Drive tyre for a robotic mower that climbs 30° on grass and also crosses paving. The axle stands 113 mm above the ground. Each tyre carries 64 N, three times that on a kerb, and passes on 16 N m at peak.

Take z along the axle, outward from the middle of the tread; mm. The rim is a drum from z = −29 to 26, of radius 92.6 at its flange and 92 at its outer end. Its flange, radius 95.8, fills z = −29 to −26.5. Twelve keys, evenly spaced, 3.6 wide and up to radius 94.5, run from z = −27 to 9.5. The wheel's cover goes on last, from outside; its edge has radius 94 and begins at z = 26.

Keep within z = ±32. The tyre must come off for replacement, and it sees mud, sun and frost. 40,000 a year.

Grip on a slope needs lugs that bite, and paving asks for a quiet roll. I use solid natural rubber, pressed and cured in a mould that parts at the middle rib.

There are two rows of twelve lugs, set off by half a pitch. They reach the 113 mm radius, about 10 mm above the tread. One meets the ground every 15°, so the wheel sinks by less than 1 mm between lugs; with the rows in line it would be over 3 mm. Each lug is about 12 mm wide where it leaves the tread and about 5 mm at its tip, which stiffens it and helps it out of the mould.

Inside, twelve slots take the rim's keys. The bore is 92 throughout, so the rubber grips the drum toward its flange, stretched by up to 0.7%. The peak torque puts 16 / 0.092 = 174 N on the keys, or 14.5 N per key, so nothing needs gluing. One step clears the rim's flange, and another lets the cover's edge lie over the rubber and keep it on. With the cover off, the tyre slides off outward.

The part in build123d (millimetres):

```python
"""Tyre."""

import math
from build123d import *

REAR_R = 113
TYRE_R = 103
TYRE_HALF = 29
RIM_R = 92
LUGS = 12
CAP_R = 94
CAP_SEAT = 26


def loop(corners):
    """A closed wire through corners (x, y, z, radius), each rounded by its radius."""
    turns = []
    for before, corner, after in zip([corners[-1], *corners], corners, [*corners[1:], corners[0]]):
        at, radius = Vector(corner[:3]), corner[3]
        back, on = (Vector(before[:3]) - at).normalized(), (Vector(after[:3]) - at).normalized()
        half = math.radians(back.get_angle(on)) / 2
        reach = radius / math.tan(half)
        turns.append((at + back * reach, at + (back + on).normalized() * (radius / math.sin(half) - radius), at + on * reach) if radius else (at,))
    edges = []
    for turn, following in zip(turns, [*turns[1:], turns[0]]):
        edges += [Edge.make_three_point_arc(*turn)] if len(turn) == 3 else []
        edges.append(Edge.make_line(turn[-1], following[0]))
    return Wire(edges)


def oblong(width, length, radius, x=0, y=0):
    return [(x + a * width / 2, y + b * length / 2, radius) for a, b in ((1, -1), (1, 1), (-1, 1), (-1, -1))]


def inset(outline, depth, least=0.4):
    """The outline drawn in by depth all round; no rounded corner gets tighter than least."""
    sense = math.copysign(1, sum(a[0] * b[1] - b[0] * a[1] for a, b in zip(outline, [*outline[1:], outline[0]])))
    corners = []
    for before, (x, y, radius), after in zip([outline[-1], *outline], outline, [*outline[1:], outline[0]]):
        a, b = Vector(x - before[0], y - before[1]).normalized(), Vector(after[0] - x, after[1] - y).normalized()
        shift = Vector(-a.Y - b.Y, a.X + b.X) * (sense * depth / (1 + a.dot(b)))
        corners.append((x + shift.X, y + shift.Y, radius and max(radius - depth * sense * math.copysign(1, a.cross(b).Z), least)))
    return corners


def level(outline, z, depth=0, slope=0, least=0.4):
    """The outline, drawn in by depth, on a plane that rises along y by slope."""
    return loop([(x, y, z + slope * y, r) for x, y, r in inset(outline, depth, least)])


def stack(*wires, smooth=False):
    return Solid.make_loft(wires, ruled=not smooth)


def taper(length, draft):
    return abs(length) * math.tan(math.radians(draft))


def slab(outline, z0, z1, draft=1.0, slope=0):
    """The outline at z0, drafted in toward z1."""
    return stack(level(outline, z0, 0, slope), level(outline, z1, taper(z1 - z0, draft), slope))


def turned(profile, angle=360):
    """Corners (r, z, radius) revolved about z."""
    return Solid.revolve(Face(loop([(r, 0, z, radius) for r, z, radius in profile])), angle, Axis.Z)


def spun(shape, count, start=0):
    """Copies of a shape, evenly round z."""
    return [shape.rotate(Axis.Z, start + 360 * k / count) for k in range(count)]


def rim_keys(start, end):
    return spun(slab(oblong(5, 3.6, 0.8, RIM_R, 0), start, end, 0.7), LUGS)


def lug(side):
    """Flared at its foot, and as wide as its half of the tread."""
    foot = [(TYRE_R - 3, -7, side * 1, 0), (TYRE_R - 3, 7, side * 1, 0), (TYRE_R - 3, 7, side * (TYRE_HALF - 0.3), 0), (TYRE_R - 3, -7, side * (TYRE_HALF - 0.3), 0)]
    tip = [(REAR_R, -2.6, side * 1, 0), (REAR_R, 2.6, side * 1, 0), (REAR_R - 2, 2.6, side * (TYRE_HALF - 1.5), 0), (REAR_R - 2, -2.6, side * (TYRE_HALF - 1.5), 0)]
    return stack(loop(foot), loop(tip))

with BuildPart() as tyre:
    add(turned([(RIM_R, -TYRE_HALF + 2.5, 0), (RIM_R + 4, -TYRE_HALF + 2.5, 0), (RIM_R + 4, -TYRE_HALF, 0), (TYRE_R - 1, -TYRE_HALF, 2), (TYRE_R + 0.5, -3, 0), (TYRE_R + 4, -2.5, 0), (TYRE_R + 4, 2.5, 0),
                (TYRE_R + 0.5, 3, 0), (TYRE_R - 1, TYRE_HALF, 2), (CAP_R + 0.2, TYRE_HALF, 0), (CAP_R + 0.2, CAP_SEAT, 0), (RIM_R, CAP_SEAT, 0)]))
    add(spun(lug(1), LUGS) + spun(lug(-1), LUGS, 180 / LUGS))
    add(rim_keys(-TYRE_HALF + 2, 10), mode=Mode.SUBTRACT)

result = tyre.part
```
